- Holds two copper contact blades and their spring together as a sprung jaw in a 400 A switch.
- Stack along the pin, from the first blade's outer face: blade 6 mm, steel spacer 7 mm, blade 6 mm, coil spring, washer 1 mm. The spring takes up 7.2 mm with the contacts open.
- Bores: blades 5.2 mm, spacer 5.1 mm, washer 5.3 mm.
- The spring pushes the washer outward with about 30 N when open and 50 N when closed.
- On closing, a blade rocks by 1.5° on the pin. The pin must allow this and not wear loose in 6,000 transfers.
- The pin is put in from one side, after blades and spacer are in place, and must come out again to change a blade.
- Warm, dry air inside a cabinet.
- Each switch has six, so 18,000 are needed a year.

A plain pin with a clip groove near each end does the job. It slides in from either side and comes out once a clip is off. Both grooves lie equally far from the middle, so it can't be fitted the wrong way round.

The diameter is 5 mm. In a 5.2 mm hole this lets the blade rock: 6 mm of blade at 1.5° needs 6 × tan 1.5° = 0.16 mm of play.

The stack is 6 + 7 + 6 + 7.2 + 1 = 27.2 mm, and the grooves stand 27.4 mm apart, which leaves 0.2 mm for the clips to go on. The pin is 31.4 mm long, so 1.25 mm remains outside each groove. At the 4 mm groove root the spring's 50 N makes only 50/12.6 = 4 MPa.

It is turned from cold-drawn stainless rod and tumbled. Stainless needs no plating, which the rocking blade would rub off.

The part in CadQuery (millimetres):

```python
"""Jaw pin."""

import cadquery as cq

PLAY = 0.2
RUN = 0.05  # added to the clip's thickness for the groove's width
FIXED_TIP = (5, 20, 16)
MOVING_TIP = (2.2, 12, 8.5)
SMALL_PIN_D = 5
BLADE_T = 6
JAW_PIN_L = 31.4
JAW_PIN_GROOVE = 4
JAW_SPREAD = 2.4
JAW_GAP = FIXED_TIP[0] + 2 * MOVING_TIP[0] - JAW_SPREAD
JAW_HALF = JAW_GAP / 2 + BLADE_T
OPEN_SPRING_L = 7.2
WASHER = {5: (5.3, 10, 1), 8: (8.4, 18, 2)}
E_CLIP = {2.3: (6, 0.6), 4: (9, 0.7), 5: (11, 0.7)}
JAW_CLIPS_X = (-JAW_HALF - PLAY, JAW_HALF + OPEN_SPRING_L + WASHER[5][2])


def side(x):
    """Sketch in (y, z); it extrudes toward +x."""
    return cq.Workplane("YZ", origin=(x, 0, 0))


def span(pair):
    return pair[1] - pair[0]


def groove(plane, root, width):
    """A groove round the plane's axis."""
    return plane.circle(root).circle(root / 2).extrude(width)


diameter = SMALL_PIN_D
length = JAW_PIN_L
root = JAW_PIN_GROOVE
clip_x = span(JAW_CLIPS_X) / 2

pin = (
    side(0)
    .circle(diameter / 2)
    .extrude(length / 2, both=True)
    .faces("<X or >X")
    .edges()
    .chamfer(PLAY)
)
for way in (-1, 1):
    pin = pin.cut(groove(side(way * clip_x), root, way * (E_CLIP[root][1] + RUN)))  # DIN 6799

result = pin
```
